Where a side and an end wall of our plywood fish container meet, something has to join them and take the knocks. There are four such upright corners in the lower half, 80 a year in all.

The walls are 3 mm thick and meet at a right angle. Work from the container's outer corner line and its underside. The lid's joint is at 345 mm. Horizontal edging along the bottom and rim strips along the top both stop 34.9 mm from the corner line, on each wall. The walls are drilled for 4 mm rivets 20 mm from the corner line, at heights of 20 and 334 mm. The container's outside may stand up to 1.5 mm proud of the wood.

Four people lift the full container by handles on its end walls. If the corners alone passed that load on, each would carry 206 N. Fish, ice and salt water are the daily diet.

An outside angle joins both walls and shields the plywood's corner in one piece. Standard extruded 6063-T6 angle, 34.925 mm on each leg and 1.2 mm thick, fills the space up to the edging and the rim. It only has to be sawn and drilled, with no bending.

The length is 345 mm, from the underside to the lid's joint, so no wood is left bare on the corner.

Each leg has two 4.2 mm holes, 20 mm from the heel, at 20 and 334 mm. That leaves about 15 mm from the hole's centre to the leg's edge. The upper holes are closest to an edge, 11 mm below the sawn end, which is still over two and a half hole diameters. If this corner carried its full 206 N, the two rivets in a leg would share it at 103 N each, which is light for 4 mm aluminium rivets.

The angle is left bare, since 6063 resists salt water well.

The part in FreeCAD (millimetres):

```python
"""Tub corner."""

import FreeCAD as App
import Part
from FreeCAD import Vector

X, Y, Z = Vector(1, 0, 0), Vector(0, 1, 0), Vector(0, 0, 1)
CASE = (835, 590, 445)
LID_H = 100
TUB_H = CASE[2] - LID_H
EDGE = 34.925
EDGE_T = 1.2
RIM_W = 22
RIVET_HOLE = 4.2
RIVET_IN = 20


def block(x0, x1, y0, y1, z0, z1):
    """A box between two corners."""
    return Part.makeBox(x1 - x0, y1 - y0, z1 - z0, Vector(x0, y0, z0))


def angle_bar(leg, thick, start, end, holes):
    angle = block(0, leg, 0, leg, start, end)
    angle = angle.cut(block(thick, leg, thick, leg, start, end))
    return angle.cut(holes)


def rivet_rows(height):
    return RIVET_IN, height - RIM_W / 2


def edging_holes(rows):
    return [Part.makeCylinder(RIVET_HOLE / 2, EDGE_T + 1, leg * RIVET_IN + Z * z, into)
            for z in rows for leg, into in ((X, Y), (Y, X))]


result = angle_bar(EDGE, EDGE_T, 0, TUB_H, edging_holes(rivet_rows(TUB_H)))
Part.show(result)
```
